- Closes the open end of a robot's main beam at head height, and covers its sawn edges.
- Beam: steel tube 160 x 90, corner radius 9. Datum is its end face.
- Two M5 threads in the tube's underside, 15 in from the end and 45 either side of the middle.
- On top of the tube sits a block, from about 10 to 96 in from the end. Over its last 22 mm it leaves a gap of 3.5 above the tube for the cap's edge.
- Room beyond the tube's end: 120 mm.
- Loads: knocks from people and crates; no working load.
- Oil mist, 40 °C. It is the part customers see first.
- 600 a year, the same at both ends of the beam.

At 600 a year for a visible, rounded shell, a simple mould is worth having. I use blue ABS: tough against knocks, and coloured through, so scratches show little.

The wall is 2.5 mm throughout. The cap slips 30 mm over the tube, and its top edge stands 2.99 mm above the steel, which just passes under the block. At the mouth a tube of exact size has 1.5 mm of play to the left and right, 0.5 above and 1.7 below. The draft of about 1° takes up part of this, and at the tube's end the room is 162 x 91.2.

Rolled tube may be 1% oversize, 161.6 x 90.9, and paint adds about 0.2, which makes 161.8 x 91.1. A room of just 160 x 90 would be 1.8 too narrow and 1.1 too low for such a beam. The spare height lies below, since the block leaves none above. The top has only 0.7° of draft, so that it just clears the paint at the tube's end. The screws place the cap, with shim washers in the gap between its floor and the tube: 1.4 mm on a tube of exact size, and 0.5 to 2.3 mm over the range of rolled tube.

It projects 86 mm past the tube. Outer edges are rounded to 6 mm, so nobody meets a corner. The underside rises toward the tip.

All inner faces open toward the mouth, so one core forms them. The two 5.5 mm screw holes lie across that direction. Drilling them in a jig saves slides in the mould.

CAD program (CadQuery, mm):

```python
"""Beam cap."""

import math
import cadquery as cq

Z = cq.Vector(0, 0, 1)
CLEARANCE = {3: 3.4, 4: 4.5, 5: 5.5, 6: 6.6, 8: 9, 10: 11, 12: 13.5, 16: 17.5}
CAP_WALL = 2.5


def outline(corners):
    """A sketch through corners (u, v) or (u, v, radius)."""
    points = [c[:2] for c in corners]
    sketch = cq.Sketch().polygon([*points, points[0]])
    for u, v, radius in (c for c in corners if len(c) == 3):
        sketch = sketch.reset().vertices(cq.selectors.NearestToPointSelector((u, v, 0))).fillet(radius)
    return sketch.reset()


def beside(path, t):
    """The open path that runs t to the left of this one, its corner radii following."""
    points = [cq.Vector(*c[:2]) for c in path]
    ways = [(b - a).normalized() for a, b in zip(points, points[1:])]
    moved = []
    for corner, p, a, b in zip(path, points, [ways[0], *ways], [*ways, ways[-1]]):
        q = p + Z.cross(a + b) * (t / (1 + a.dot(b)))
        moved.append((q.x, q.y, *(r - math.copysign(t, a.cross(b).z) for r in corner[2:])))
    return moved


def is_rim(e):
    way, middle = e.tangentAt(0.5), e.positionAt(0.5)
    upright = abs(way.z) > 0.999 and abs(middle.z) < 5
    return abs(way.y) < 0.9 and e.Length() > 1 and middle.x > -4 and not upright


def cap_body(side, plan, edge, wall=0):
    """A cap's outside, or the room that lies one wall inside it; the mouth is at x = 0."""
    side, plan = beside(side, wall), beside(plan, wall)
    side_section = outline([(-5, side[0][1]), *side[1:-1], (-5, side[-1][1])])
    plan_section = outline([(-5, plan[0][1]), *plan[1:-1], (-5, plan[-1][1])])
    return (
        cq.Workplane("XZ")
        .placeSketch(side_section)
        .extrude(200, both=True)
        .intersect(cq.Workplane("XY").placeSketch(plan_section).extrude(200, both=True))
        .edges()
        .filter(is_rim)
        .fillet(edge - wall)
        .cut(cq.Workplane("XY").box(10, 400, 400).translate((-5, 0, 0)))
    )


# At the tube's end, 30 in from the mouth, the room is 162 x 91.2: rolled tube may be 1% oversize, and is painted
BEAM_CAP = ([(0, -49.3), (33, -48.65, 14), (116, 12, 12), (116, 46.6, 24), (0, 48.05)], [(0, -84.1), (33, -83.45, 30), (130, -69.05), (130, 69.05), (33, 83.45, 30), (0, 84.1)], 6)
BEAM_CAP_HOLES = [(15, y, -50) for y in (-45, 45)]
drilled = True

part = cap_body(*BEAM_CAP).cut(cap_body(*BEAM_CAP, CAP_WALL))
if drilled:
    part = part.cut(cq.Workplane("XY").pushPoints(BEAM_CAP_HOLES).circle(CLEARANCE[5] / 2).extrude(8))

result = part
```
